A refrigerator door is held shut by a sprung bolt that snaps behind a small roller on the cabinet. Please design the roller.

It turns on a fixed 4 mm steel pin between two cheeks 22 mm apart. The bolt is 16 mm wide and made of chromed brass. As the door settles, the bolt may run up to 3 mm off centre either way, and it must still bear on the roller over at least 15 mm of its width. When latched, the bolt's flat back face lies 4 mm from the pin's axis and presses with 48 N. At each closing the bolt's bevel strikes the roller and rides over it.

It works in kitchen air, damp and sometimes greasy, and nobody will oil it. Six go on each cabinet, so we need 480 a year.

Acetal suits a roller that nobody oils: it slides on steel when dry, is not harmed by damp, and does not scratch the bolt's chrome.

The bolt's face fixes the outside at 8 mm, twice its distance from the axis. The bore is 4.1 mm, so the roller turns freely on the pin and has a wall of almost 2 mm.

It is 21.5 mm long and fills the space between the cheeks but for 0.25 mm on each side. A 16 mm bolt that is 3 mm off centre spans 22 mm in all, so nearly the whole gap has to be roller.

The latched load presses on the pin with 48 / (4 × 21.5) = 0.6 MPa, which is light for acetal.

At 480 a year a mould would not pay, so the roller is turned, drilled and parted off from bar. A plain cylinder needs nothing more.

CAD program (FreeCAD, mm):

```python
"""Roller."""

import FreeCAD as App
import Part
from FreeCAD import Vector

PIN_PLAY = 0.1
FORK_W = 22
ROLLER_D = 8
ROLLER_L = FORK_W - 0.5
ROLLER_PIN = 4

d = ROLLER_D
bore = ROLLER_PIN + PIN_PLAY
length = ROLLER_L

result = Part.makeCylinder(d / 2, length).cut(Part.makeCylinder(bore / 2, length))
Part.show(result)
```
